Please design the lower of two plates that join the four arms of a spraying drone. Datum: body centre, x fore and aft, arms on the diagonals.

- Arm clamps, 41 mm tall, stand between the plates. On each diagonal M4 bolts pass at 96 and 128 mm, 23 mm to each side, and M4 press-in studs (4 mm holes) stand at 112 mm, 25 mm to each side.
- Press-in M3 nuts (4.2 mm holes) at (±17, ±24) carry the flight controller and at (±15, ±42) a shelf. Two 3 mm studs at (±31, 86) hold the radio.
- Cables rise from a board below to the controller above and into the inner ends of the arms.
- Between the arms, the shell's wall stands 108 mm from the centre at nose and tail and 116 mm at the sides. On the diagonals it stands at 143 mm.

Each arm lifts with up to 100 N, 700 mm out. Landings twist the plate through the two bolts of each clamp that lie nearer the body's sides. It works in damp air. We need 5,000 a year.

The plate is flat and full of holes, so at 5,000 a year a compound die blanks and pierces it in one stroke. I take 2 mm aluminium 6061-T6, black anodised against the damp.

Four lobes follow the clamps out to 139 mm on the diagonals. Between them the edge runs 104 mm from the centre, clear of the shell.

Two windows let the cables through. Between them stays a bridge 45 mm wide, which carries the controller's and the shelf's nuts and ties the two sides together against twist. The side bands are 42 mm wide, with room for the radio; the end bands are 14 mm. Window corners have a 6 mm radius.

The weakest line crosses the bridge at the controller's holes. Two arms bend the body there with 94 N m. Over the 43 mm between the plates' middles that is 2.2 kN, on 64 × 2 mm of metal: 17 MPa. Strength is ample.

The model, in build123d:

```python
"""Lower plate."""

from math import cos, degrees, radians, sin, tan
from build123d import *

M4_CLEAR = 4.5
CLINCH_HOLE = 4.2
STUD_D = 3
SADDLE_BOLTS, SADDLE_BOLT_Y, PEG_R = (96, 128), 23, 112
SADDLE_STUD_Y = 25
PLATE_T, PLATE_LOBE = 2, [(112, -35, 4), (129, -35, 4), (139, -24, 4), (139, 24, 4), (129, 35, 4), (112, 35, 4)]
WINDOW_X, WINDOW_Y, BRIDGE_X = 90, 62, 22.5
DAMPERS = (17, 24)
SHELF_POSTS = (15, 42)
RADIO_AT, RADIO_SCREW_X = (0, 86), 31


def slope(degrees):
    return tan(radians(degrees))


def polar(radius, degrees, about=(0, 0)):
    return about[0] + radius * cos(radians(degrees)), about[1] + radius * sin(radians(degrees))


def swung(point, degrees):
    """A point of a plan turned about the origin; a corner radius after x and y is kept."""
    return (*polar(point[1], degrees + 90, polar(point[0], degrees)), *point[2:])


def corners(x, y):
    return [(x, y), (-x, y), (-x, -y), (x, -y)]


def both_sides(half):
    """An outline from its half on +y."""
    return [*half, *[(p[0], -p[1], *p[2:]) for p in reversed(half) if p[1]]]


def outline(points, plane=Plane.XY):
    """A sketch through corners (x, y), or (x, y, radius) where one is rounded."""
    clockwise = sum(a[0] * b[1] - b[0] * a[1] for a, b in zip(points, [*points[1:], points[0]])) < 0
    with BuildSketch(plane) as sketch:
        Polygon(*[p[:2] for p in points[::-1 if clockwise else 1]], align=None)
        for p in points:
            if len(p) > 2:
                fillet(sketch.vertices().sort_by_distance((*p[:2], 0))[0], p[2])
    return sketch.sketch


def rod(at, along, d, length, draft=0):
    """A round body that narrows by its draft on its way from at."""
    plane = Plane(at, z_dir=along)
    return Solid.make_cone(d / 2, d / 2 - length * slope(draft), length, plane) if draft else Solid.make_cylinder(d / 2, length, plane)


def hole(at, along, d, depth, draft=0):
    add(rod(at, along, d, depth, draft), mode=Mode.SUBTRACT)


Z = Vector(0, 0, 1)
DIAGONALS = (45, 135, 225, 315)
SIDES = (-1, 1)
FRAME_BOLTS = [swung((x, side * SADDLE_BOLT_Y), a) for a in DIAGONALS for x in SADDLE_BOLTS for side in SIDES]
SADDLE_STUDS = [swung((PEG_R, side * SADDLE_STUD_Y), a) for a in DIAGONALS for side in SIDES]
PLATE_PLAN = [swung(p, a) for a in DIAGONALS for p in PLATE_LOBE]


def centre_plate(windows, nuts, *studs):
    with BuildPart() as part:
        extrude(outline(PLATE_PLAN), PLATE_T)
        for window in windows:
            extrude(outline(window), PLATE_T, mode=Mode.SUBTRACT)
        for places, d in ((FRAME_BOLTS, M4_CLEAR), (nuts, CLINCH_HOLE), *studs):
            for at in places:
                hole(at, Z, d, PLATE_T)
    return part.part


POST_NUTS = [*corners(*DAMPERS), *corners(*SHELF_POSTS)]
RADIO_STUDS = [(RADIO_AT[0] + side * RADIO_SCREW_X, RADIO_AT[1]) for side in SIDES]
WINDOW_END = [(72, 42, 6), (54, WINDOW_Y, 6)]  # the bridge left between the windows takes the twist of landings
LOWER_WINDOWS = [both_sides([(side * x, y, r) for x, y, r in [(WINDOW_X, 36, 6), *WINDOW_END, (BRIDGE_X, WINDOW_Y, 6)]]) for side in SIDES]
BRIDGE_PITCH = 12.5
BRIDGE_X = [BRIDGE_PITCH * k for k in (-1, 0, 1)]

result = centre_plate(LOWER_WINDOWS, POST_NUTS, (RADIO_STUDS, STUD_D), (SADDLE_STUDS, 4))
```
